A toy quadcopter's nose camera is tilted by hand and must stay at its angle. This is the front half of its holder. Origin on the tilt axis, x across, y rearward, z up, in mm.

- Camera: plate 8 x 8 x 3 centred on the origin, lens barrel 7 across to y = -5.8, then 6.1 across to y = -6.3. It sees 120 degrees and must sit level.
- Back half: meets this one at y = 0 on an oval rim 15.4 x 12.6.
- Nose walls at x = ±8.6, 1.2 thick, with bores of 3.2 on the tilt axis. The walls part at that axis: the holder is laid into the lower halves from above, and the upper shell closes the bores.
- A bought rubber ring, bore 3 and cord 1, goes on each side against the wall, to give friction.
- Room above the axis: 7.3.
- A thumb may push with 15 N; levered against the tilt stops, that puts up to 29 N on the tilt axis.
- 100,000 a year.

Tilt and friction both come from the two trunnions, so I mould them in one with the holder, in ABS. The mould parts through their axis, which lets them come out whole.

Each trunnion is 3 mm across and ends at x = 10.3, right through the wall. A 5 mm collar stops at x = 7.8, leaving 0.8 mm for the 1 mm ring. That squeezes it by a fifth and gives the drag. With 14.5 N on each trunnion, bearing as far out as 9.8 mm, the bending stress at the collar is 14.5 x 2.0 / 2.65 = 11 MPa, far below what ABS stands.

Inside, four ribs fit the square plate with 0.03 mm to spare on each side at their mouths and, through their draft, 0.014 mm at the plate's front edge, so the picture stays level. Chamfers on their ends lead it in.

The lens looks out of a 6.2 mm hole. Its flare opens at 67 degrees from the axis, outside the 60 degrees that the lens sees.

CAD program (CadQuery, mm):

```python
"""Camera front."""

import math
import cadquery as cq

WALL = 1.2
RIB_DRAFT = 0.6
LEAD_IN = 0.4  # chamfer on what is put together unseen
NOTCH_HALF = 8.6
HOLDER_FRONT = [(0, 7.7, 6.3), (-3, 7.55, 6.05), (-5.3, 6.9, 5.45), (-6.8, 5.5, 4.6)]
HOLDER_WALL, LENS_RING_D, LENS_HOLE = 1.0, 8.3, 6.2
TRUNNION_D = 3
TRUNNION_END = 10.3
TRUNNION_COLLAR_D = 5
O_RING_GAP = 0.8
SENSOR = 8
SENSOR_RIB_Z, SENSOR_PLAY = 2.2, 0.03


def slope(degrees):
    return math.tan(math.radians(degrees))


def rib_plan(xs, zs, y, more=0.0):
    plan = cq.Workplane("XZ", origin=(sum(xs) / 2, y, sum(zs) / 2))
    return plan.rect(xs[1] - xs[0] + 2 * more, zs[1] - zs[0] + 2 * more).val()


def ramped_rib(tip_xs, tip_zs, tip, xs, zs, full, root):
    """A rib with a lead-in: it grows from its tip to span xs and zs at the height full, and by its draft from there on."""
    lean = slope(RIB_DRAFT)
    plans = [
        rib_plan(tip_xs, tip_zs, tip),
        rib_plan(xs, zs, full, abs(full - tip) * lean),
        rib_plan(xs, zs, root, abs(root - tip) * lean),
    ]
    return cq.Workplane(obj=cq.Solid.makeLoft(plans, True))


def holder_body(wall=0.0):
    rows = [list(row) for row in HOLDER_FRONT]
    if wall:
        rows = [[y + wall * k / 3, a - wall, b - wall * (1 - k / 12)] for k, (y, a, b) in enumerate(rows)]
        rows[0][0] = 0.3
    sections = [cq.Workplane("XZ", origin=(0, y, 0)).ellipse(a, b).val() for y, a, b in rows]
    return cq.Workplane(obj=cq.Solid.makeLoft(sections))


def make_camera_front():
    face, shoulder = HOLDER_FRONT[-1][0], NOTCH_HALF - O_RING_GAP

    # four ribs hold the square sensor level
    near, far = SENSOR / 2 + SENSOR_PLAY, HOLDER_FRONT[0][1]
    cavity = holder_body(HOLDER_WALL)
    for z in (SENSOR_RIB_Z, -SENSOR_RIB_Z):
        zs = (z - WALL / 2, z + WALL / 2)
        rib = ramped_rib((near + LEAD_IN, far), zs, 0, (near, far), zs, -LEAD_IN, face)
        cavity = cavity.cut(rib).cut(rib.mirror("YZ"))

    trunnion = (
        cq.Workplane("XY")
        .polyline([
            (6.8, 0),
            (6.8, TRUNNION_COLLAR_D / 2),
            (shoulder, TRUNNION_COLLAR_D / 2),
            (shoulder, TRUNNION_D / 2),
            (TRUNNION_END - 0.3, TRUNNION_D / 2),
            (TRUNNION_END, TRUNNION_D / 2 - 0.3),
            (TRUNNION_END, 0),
        ])
        .close()
        .revolve(360, (0, 0, 0), (1, 0, 0))
    )

    lens_opening = (
        cq.Workplane("XY")
        .polyline([
            (0, face),
            (LENS_RING_D / 2, face),
            (LENS_HOLE / 2, face + 0.45),
            (LENS_HOLE / 2, face + 2),
            (0, face + 2),
        ])
        .close()
        .revolve(360, (0, 0, 0), (0, 1, 0))
    )

    return (
        holder_body()
        .cut(cavity)
        .union(trunnion)
        .union(trunnion.mirror("YZ"))
        .cut(lens_opening)
    )


result = make_camera_front()
```
